A prosthetic knee turns on a hollow steel axle between two cast aluminium cheeks. This part seats one end of the axle in its cheek and gives the moving knee head a face to run against.

Distances run outward from the middle of the knee, along its axis:
- Cheek: bore 25 mm; round it, on the inside, a spot face 29.4 mm across at 29.2 mm.
- Axle: 21.97 mm outside, pushed in from the far side; its end, tapered over the last 0.8 mm, must come to rest at 31.5 mm.
- A battery 18.4 mm across goes into the axle through this part.
- A plastic thrust washer, 24 x 30 x 1 mm, lies between the knee head at 23.4 mm and this part, and must stay centred.
- A cover sits over the cheek from 33.1 mm. Its spigot, 19.7 mm across the bead, goes through this part and snaps into the axle.
- Radial load 3.8 kN, when the knee brakes hardest.
- 3,000 a year.

Every face here is round about one axis, and the fits are tight, so this is a turned part. 7075-T6 is strong enough and expands like the cheek.

It goes in from the inside. A 25.03 mm shank is pressed into the cheek, and a 29 mm flange stops on the spot face, so the washer's face always lies at 24.5 mm. That leaves 0.1 mm of side play with the washer in. A collar 23.9 mm across and 0.6 high centres the washer.

The bore is 21.94 mm, a 0.03 mm press on the axle. The axle bears on 6.4 mm of its length, where 3.8 kN make about 27 MPa; in the cheek's bore, on 3 mm, about 51.

At 31.5 mm a lip closes the bore to 20.2 mm. The axle stops on it, and the battery and the cover's spigot still pass. The part ends at 32.5 mm, under the cover.

The model, in CadQuery:

```python
"""Knee insert."""

import cadquery as cq

TIGHT = 0.03
LEAD_IN = 0.4
NEEDLE = (22, 28, 14)
WASHER_COLLAR = (23.9, 0.6)
AXLE_D = NEEDLE[0] - 0.03
AXLE_HALF = 31.5
INSERT_SEAT, INSERT_FLANGE, INSERT_FACE, INSERT_BACK, INSERT_END, INSERT_LIP = 25, 29, 24.5, 29.2, 32.5, 20.2
INSERT_D = INSERT_SEAT + TIGHT
INSERT_LOW = INSERT_FACE - WASHER_COLLAR[1]
INSERT_BORE = AXLE_D - TIGHT
INSERT_OUT = [(WASHER_COLLAR[0] / 2, INSERT_LOW), (WASHER_COLLAR[0] / 2, INSERT_FACE), (INSERT_FLANGE / 2, INSERT_FACE), (INSERT_FLANGE / 2, INSERT_BACK),
              (INSERT_D / 2, INSERT_BACK), (INSERT_D / 2, INSERT_END - 0.3), (INSERT_D / 2 - 0.3, INSERT_END)]
INSERT_IN = [(INSERT_BORE / 2 + LEAD_IN, INSERT_LOW), (INSERT_BORE / 2, INSERT_LOW + LEAD_IN), (INSERT_BORE / 2, AXLE_HALF), (INSERT_LIP / 2, AXLE_HALF),
             (INSERT_LIP / 2, INSERT_END)]


def turned(outside, inside):
    """A turned piece, from its outside and its bore, each (radius, z) from the bottom up."""
    return cq.Workplane("XZ").polyline([*outside, *inside[::-1]]).close().revolve(360, (0, 0), (0, 1))


result = turned(INSERT_OUT, INSERT_IN)
```
